The cargo box of a hospital robot slides into its frame from behind. This part forms the box's front and both sides; a floor, a roof and a door frame are fitted to it.

- Datum: x from the middle, z from the floor's top, y rearward from the back of an electronics plate.
- Frame posts leave 506 mm between them. The sides are held to the rear posts by M6 screws at y = 298, z = 67 and 447. At each screw a 2 mm spacer, welded to the side, fills the gap to the post.
- The floor rests on bars at y = 0 to 30 and 240 to 270. Bars above begin at z = 527.
- The door frame's plane crosses the floor at y = 371 and leans forward 3 degrees.
- Trays are 480 mm wide; the doorway is 490.
- The door is held by a latch on one side of the box. The latch's cable socket, with an M16 thread, sits in the front at x = 233, z = 195.
- A shelf hung on the sides carries 30 kg.
- Wiped with disinfectant daily.
- 20 a year.

Disinfectant and daily wiping call for 304 stainless and as few seams as possible. One 1.2 mm sheet is therefore laser-cut and folded round the front and both sides. The two upright corners are bends of 2 mm inside radius, with no weld to clean.

It is 502 mm wide outside. That leaves 2 mm to each post for sliding in, and just under 500 mm inside, so the trays clear by almost 10 mm a side and the walls stand outside the doorway. The spacers take up the 2 mm only over the last 27 mm of the way in, where the thin sides can give a little.

The front stands at y = 17, so the floor's front edge bears 13 mm on its bar. The height is 519 mm, which keeps 8 mm below the upper bars for the roof. The rear edges are cut to the 3 degree lean, so the door frame lies flat on them: the sides are 354 mm deep at the floor and 327 at the top.

Four 6.6 mm holes take the post screws, and a 16.2 mm hole the socket. The wall weighs about 6 kg.

The part in CadQuery (millimetres):

```python
"""Liner wall. Here y = 0 lies 90 mm behind the electronics plate's back, and z = 0 is the ground, 353 mm below the cargo floor's top."""

import math

import cadquery as cq

BODY_D = 600  # depth of the robot's shell, where its front and rear would meet the ground
REAR_LEAN = 3
CASTOR_Y = 208
PROFILE = 30
POST_X = 268
POST_Y = (-165, CASTOR_Y)
FLOOR_Z = 350
LINER_Y, LINER_TOP, LINER_T, CARGO_FLOOR_T = -73, 872, 1.2, 3
LINER_GAP = 2
LINER_SCREW_Z = (420, 800)
DOOR_FRAME_T = 3
DOOR_V = (339, 885)
DOOR_T = 4
GASKET_T = 6
GASKET_SQUEEZE = 2
STRIKER_V, STRIKER_REACH, LATCH_PLATE_T = 563, 32, 8  # STRIKER_REACH: from the door's face in to the striker's bar, which the latch holds
CLEAR = {3: 3.4, 4: 4.5, 5: 5.5, 6: 6.6, 8: 9}  # clearance holes by thread
LATCH_T = 18
LATCH_Z = (-38, 17)
BOLT_Y = 11
SOCKET_THREAD = 16

LEAN = math.radians(REAR_LEAN)
REAR = cq.Plane(origin=(0, BODY_D / 2, 0), xDir=(-1, 0, 0), normal=(0, math.cos(LEAN), math.sin(LEAN)))
FLOOR_TOP = FLOOR_Z + CARGO_FLOOR_T
FRAME_W = 2 * POST_X - PROFILE  # between the posts
LINER_W = FRAME_W - 2 * LINER_GAP
DOOR_FACE = DOOR_FRAME_T + GASKET_T - GASKET_SQUEEZE + DOOR_T  # above the shell's rear
DOOR = cq.Location(REAR) * cq.Location((0, sum(DOOR_V), DOOR_FACE), (0, 0, 1), 180)  # hinged on the robot's right
LATCH_AT = (LINER_W / 2 - LINER_T - LATCH_PLATE_T, sum(DOOR_V) - STRIKER_V)
LATCH = DOOR * cq.Location((*LATCH_AT, -STRIKER_REACH))  # on the face of its plate
LATCH_LEAD = (LATCH * cq.Location((-LATCH_T / 2, BOLT_Y, LATCH_Z[0]))).toTuple()[0]
BEND_R = 2  # inside


def rear_y(z):
    """Where the shell's leaning rear lies at height z."""
    return BODY_D / 2 - z * math.tan(LEAN)


wall = (
    cq.Workplane("YZ")
    .polyline([
        (LINER_Y, FLOOR_TOP),
        (rear_y(FLOOR_TOP), FLOOR_TOP),
        (rear_y(LINER_TOP), LINER_TOP),
        (LINER_Y, LINER_TOP),
    ])
    .close()
    .extrude(LINER_W / 2, both=True)
    .edges("|Z and <Y")
    .fillet(BEND_R + LINER_T)
    .faces("|Z or >Y")
    .shell(-LINER_T)
)

screw_holes = (
    cq.Workplane("YZ")
    .pushPoints([(POST_Y[1], z) for z in LINER_SCREW_Z])
    .circle(CLEAR[6] / 2)
    .extrude(LINER_W, both=True)
)

# for the latch's socket
socket_hole = (
    cq.Workplane("XZ", origin=(0, LINER_Y, 0))
    .pushPoints([(LATCH_LEAD[0], LATCH_LEAD[2])])
    .circle(SOCKET_THREAD / 2 + 0.1)
    .extrude(-LINER_T)
)

result = wall.cut(screw_holes).cut(socket_hole)
```
